This bracket lets a moving carriage pull its energy chain along, and steadies the three lines that leave the chain for the robot.

Measure from the carriage's top rear edge, and lengthwise from its left end. The carriage's back is flat and can be tapped, but 53 to 157 mm from the end only its top 25 mm are free: a runner block sits below. The chain's end bracket has a flat face 39.5 mm behind that back, with two M8 threads 41 mm from the end, 72 and 98 mm up; the chain pulls 35 mm behind that face. In between stands the lip of the chain's tray, 16.5 to 19.5 mm behind the back and 35 mm high; it stays still while you move past it. The lines are 27, 12 and 20 mm thick. Tie them 140 to 190 mm from the end, about 120 mm up, without a sharp edge under them.

Chain and lines can jerk with 250 N along the rail in an emergency stop. Quantity: 150 a year.

The bracket has to climb from the carriage, clear a fixed lip and arrive 35.5 mm further back. One piece of 4 mm plate in S355MC does that with three folds, so it is laser-cut and bent.

The upright is held by three M8 screws to the carriage's back. A neck starts 5 mm above the tray's lip, is cranked back at 60° and straightens again as a wing against the chain's end. The neck is 30 mm high. The 250 N jerk acts in the chain's middle, 39.5 + 35 - 2 = 72.5 mm out of the neck's own: 250 x 72.5 / (30 x 4²/6) = 227 MPa. S235 yields at 235 MPa and would have no reserve for a jerk. In S355MC the neck is at 64% of yield, and the plate still bends to an inner radius of 4 mm.

Above the upright a flap leans back 28°. The lines cross its top edge, which the lean tilts up toward the robot. Three 8 x 6 mm slots below its edge take cable ties.

The plate is tumbled before painting, which takes the burr off the edges where the lines rest.

The part in build123d (millimetres):

```python
"""Tow plate, of 4 mm S355MC. x runs along the rail, with the carriage's left end at -515; y is up, with the carriage's top at 280; z points forward, with the carriage's back at 4."""

import math
from typing import NamedTuple
from build123d import *

CUT = Mode.SUBTRACT
PITCH = {3: 0.5, 4: 0.7, 5: 0.8, 6: 1, 8: 1.25, 10: 1.5, 12: 1.75, 16: 2, 20: 2.5}  # ISO 261 coarse
TAP_DRILL = {3: 2.5, 4: 3.3, 5: 4.2, 6: 5, 8: 6.8, 10: 8.5, 12: 10.2, 16: 14, 20: 17.5}
CLEARANCE = {3: 3.4, 4: 4.5, 5: 5.5, 6: 6.6, 8: 9, 10: 11, 12: 13.5, 16: 17.5, 20: 22}  # ISO 273 medium
COUNTERBORE = {5: 10, 6: 11, 8: 15, 10: 18, 12: 20, 16: 26, 20: 36}


class Holes(NamedTuple):
    """Like holes, sunk into a face against its normal."""
    face: Plane
    spots: list
    d: float
    depth: float
    tap: int = 0
    tap_depth: float = 0
    sink_d: float = 0
    sink: float = 0
    reamed: bool = False
    pitch: float = 0
    countersink: float = 0


class Screws(NamedTuple):
    """Like cap screws across a joint face, whose normal points to the heads. grip: metal under a head; sink: its counterbore; gasket: as squeezed."""
    face: Plane
    spots: list
    m: int
    length: float
    grip: float
    sink: float = 0
    gasket: float = 0

    def tapped(self, face=None, through=0):
        thread = math.ceil((through or self.length - self.grip) + 2 * PITCH[self.m])
        return Holes(face or self.face, self.spots, TAP_DRILL[self.m], thread + math.ceil(2 * PITCH[self.m]), self.m, thread)

    def cleared(self, face=None):
        thick = self.grip + self.sink
        return Holes((face or self.face).offset(thick), self.spots, CLEARANCE[self.m], thick + 0.5, sink_d=COUNTERBORE.get(self.m), sink=self.sink)


def bend_allowance(thick, angle=90):
    """For an inner radius of one thickness."""
    return math.radians(abs(angle)) * 1.38 * thick


def grid(xs, ys):
    return [(x, y) for k, y in enumerate(ys) for x in list(xs)[::-1 if k % 2 else 1]]


def oblong(x0, y0, x1, y1, r=0):
    return [(x0, y0, r), (x1, y0, r), (x1, y1, r), (x0, y1, r)]


def flipped(plane):
    return Plane(plane.origin, plane.x_dir, -plane.z_dir)


def moved(plane, x=0, y=0, z=0, turn=0):
    return Plane(plane.location * Pos(x, y, z) * Rot(0, 0, turn))


FRONT = Plane.XZ  # the carriage's front; its normal points forward, away from the chain. This and the other named planes are in the machine's axes, with y to the rear and z up
BEAM_FACE = 145
BEAM_HIGH = 550
GUIDE_Z = (-195, 195)
STRIP_BAR = 30
SEAT_STOCK, STRIP_TOP = 0.5, BEAM_FACE - STRIP_BAR
STRIP_FACE = STRIP_TOP + SEAT_STOCK
BLOCK_X, BLOCK_HIGH = (-410, 760), 60
CARRIAGE_THICK = STRIP_FACE - BLOCK_HIGH
SHEET, BRACKET = 3, 4
TRAY_Y = 330
BLOCK_SPOTS = grid((-40, 40), (-50, 50))
TRAY_FACE = moved(Plane.XY, 0, TRAY_Y, BEAM_HIGH / 2)
BLOCK_SCREWS = Screws(FRONT.offset(-CARRIAGE_THICK), [(x + u, z + v) for x, z in grid(BLOCK_X, GUIDE_Z) for u, v in BLOCK_SPOTS], 12, 45, 30, 8)
CHAIN_RADIUS, CHAIN_X, CHAIN_END = 200, (-410, -510), (100, 70, 140)  # its fixed and its towed end
CHAIN_TOW = moved(TRAY_FACE, CHAIN_X[1], -CHAIN_RADIUS, SHEET + 2)
TOW_X, TOW_FOOT, TOW_NECK = (-408, -315), 257, (320, 350)  # its upright, and the neck from there to the wing, above the tray's lip
TOW_FLAP, TOW_CRANK = 28, 60  # the flap leans back under the hoses; the wing is cranked back to the chain's end
TOW_FOLD, TOW_TOP = TOW_NECK[1] + 6, 406  # the flap's fold and its edge, in the flat
TIE_SLOTS = [oblong(x - 4, TOW_TOP - 13, x + 4, TOW_TOP - 7, 2) for x in range(-375, -330, 20)]
TOW_SCREWS = Screws(flipped(BLOCK_SCREWS.face), [(x, -268) for x in (-393, -362, -331)], 8, 20, BRACKET)
TOW_FACE = BLOCK_SCREWS.face.offset(-BRACKET)
CHAIN_SCREWS = Screws(FRONT.offset(CHAIN_END[1] / 2 - CHAIN_TOW.origin.Y), [(-474, 352), (-474, 378)], 8, 20, BRACKET)


def corners(points):
    """Each corner (x, y, radius) of a closed outline as its arc: start, middle, end and radius, negative for a right turn."""
    arcs = []
    for before, (x, y, *r), after in zip(points[-1:] + points[:-1], points, points[1:] + points[:1]):
        at, r = Vector(x, y), r[0] if r else 0
        back, on = (Vector(*before[:2]) - at).normalized(), (Vector(*after[:2]) - at).normalized()
        half = math.radians(back.get_angle(on)) / 2
        ends = (at + back * (r / math.tan(half)), at + (back + on).normalized() * (r / math.sin(half) - r), at + on * (r / math.tan(half))) if r else (at,) * 3
        arcs.append((*((p.X, p.Y) for p in ends), math.copysign(r, on.cross(back).Z)))
    return arcs


def sketch(points):
    arcs = corners(points)
    with BuildSketch() as drawn:
        with BuildLine():
            for (start, middle, end, r), following in zip(arcs, arcs[1:] + arcs[:1]):
                if r:
                    ThreePointArc(start, middle, end)
                if math.dist(end, following[0]) > 1e-6:
                    Line(end, following[0])
        make_face()
    return drawn.sketch.face()


def prism(plane, points, z0, z1, mode=Mode.ADD):
    extrude(plane.offset(z0) * sketch(points), amount=z1 - z0, dir=plane.z_dir, mode=mode)


def turned(profile, plane=Plane.XY, mode=Mode.ADD):
    """Revolves a half section of (radius, height) corners about the plane's normal."""
    revolve(Plane(plane.origin, plane.x_dir, -plane.y_dir) * sketch(profile), Axis(plane.origin, plane.z_dir), mode=mode)


def disc(plane, d, z0, z1, mode=Mode.ADD, at=((0, 0),)):
    with Locations(plane.offset((z0 + z1) / 2)), Locations(*at):
        Cylinder(d / 2, abs(z1 - z0), mode=mode)


def drill(*rows):
    for row in rows:
        r = row.d / 2
        wide, deep = (row.tap / 2, row.tap_depth) if row.tap else (row.sink_d / 2, row.sink) if row.sink else (r, 0)
        mouth = [(r, -deep), (wide, -deep)] if deep else []
        if row.countersink:
            wide, mouth = row.countersink / 2, [(r, r - row.countersink / 2)]
        with BuildPart() as cutter:
            turned([(0, -row.depth - r * math.tan(math.radians(20))), (r, -row.depth), *mouth, (wide, 0), (0, 0)])
        with Locations(row.face), Locations(*row.spots):
            add(cutter.part, mode=CUT)


def from_behind(spots):
    return [(x, -y) for x, y in spots]


class Blank(NamedTuple):
    """A flat laser-cut piece: outline, thickness, round holes as (diameter, spots), windows, tapped holes; bends: the y at which each square flange starts to fold up;
    folds: for the other flanges, outermost first, the ends of the line at which each starts, with the flange on its left, and its angle."""
    outline: list
    thick: float
    holes: list = ()
    windows: list = ()
    tapped: list = ()
    bends: list = ()
    folds: list = ()


def flat_piece(blank):
    with BuildPart() as piece:
        prism(Plane.XY, blank.outline, 0, blank.thick)
        for d, spots in blank.holes:
            disc(Plane.XY, d, 0, blank.thick, CUT, spots)
        for window in blank.windows:
            prism(Plane.XY, window, 0, blank.thick, CUT)
        drill(*blank.tapped)
    return piece.part


def tow_blank():
    (left, right), (low, high), crank = TOW_X, TOW_NECK, math.radians(TOW_CRANK)
    bend, rounds = bend_allowance(BRACKET, TOW_CRANK), 3 * BRACKET
    slope = (CHAIN_SCREWS.face.origin.Y - TOW_FACE.origin.Y - rounds * (1 - math.cos(crank))) / math.sin(crank)
    first, notch = left - 6, left + 10
    second = first - bend - slope
    lost = 2 * bend + slope * (1 - math.cos(crank)) - rounds * math.sin(crank)  # so much the crank shortens the wing
    outline = [(left, TOW_FOOT, 3), (right, TOW_FOOT, 3), (right, TOW_FOLD + 15), (right - 14, TOW_TOP, 5), (notch + 12, TOW_TOP, 5), (notch, TOW_FOLD + 15), (notch, high, 3), (first - bend - 1, high),
               (second + 1, 417), (second - bend - 1, 417), (-496 - lost, 376, 8), (-474 - lost, low, 8), (left, low, 3)]
    return Blank(outline, BRACKET, [(CLEARANCE[8], from_behind(TOW_SCREWS.spots) + [(x - lost, z) for x, z in CHAIN_SCREWS.spots])], TIE_SLOTS,
                 folds=[((second, low), (second, 417), TOW_CRANK), ((first, low), (first, high), -TOW_CRANK), ((notch, TOW_FOLD), (right, TOW_FOLD), -TOW_FLAP)])


blank = tow_blank()

flat, bend = flat_piece(blank), bend_allowance(blank.thick)
with BuildPart() as piece:
    add(flat)
    for y in blank.bends:
        way = round(math.copysign(1, y))
        hinge = Axis((0, y, 2 * blank.thick), (way, 0, 0))
        split(bisect_by=Plane((0, y, 0), z_dir=(0, -way, 0)))
        revolve(piece.faces().sort_by(Axis((0, 0, 0), (0, way, 0)))[-1], hinge, 90)
        add(flat.split(Plane((0, y + way * bend, 0), z_dir=(0, way, 0))).translate((0, -way * bend, 0)).rotate(hinge, 90))
    for start, end, angle in blank.folds:
        root = Plane(start, Vector(end) - Vector(start), (0, 0, 1))
        hinge, bend = Axis((*start, (2 if angle > 0 else -1) * blank.thick), root.x_dir * angle), bend_allowance(blank.thick, angle)
        beyond, flange = (split(piece.part, Plane(start, z_dir=root.y_dir).offset(by), mode=Mode.PRIVATE).solids().sort_by_distance(root.origin)[0] for by in (0, bend))
        add(beyond, mode=CUT)
        revolve(Plane(start, root.x_dir, -root.y_dir) * sketch(oblong(0, 0, math.dist(start, end), blank.thick)), hinge, abs(angle))
        add(flange.translate(root.y_dir * -bend).rotate(hinge, abs(angle)))

result = piece.part
```
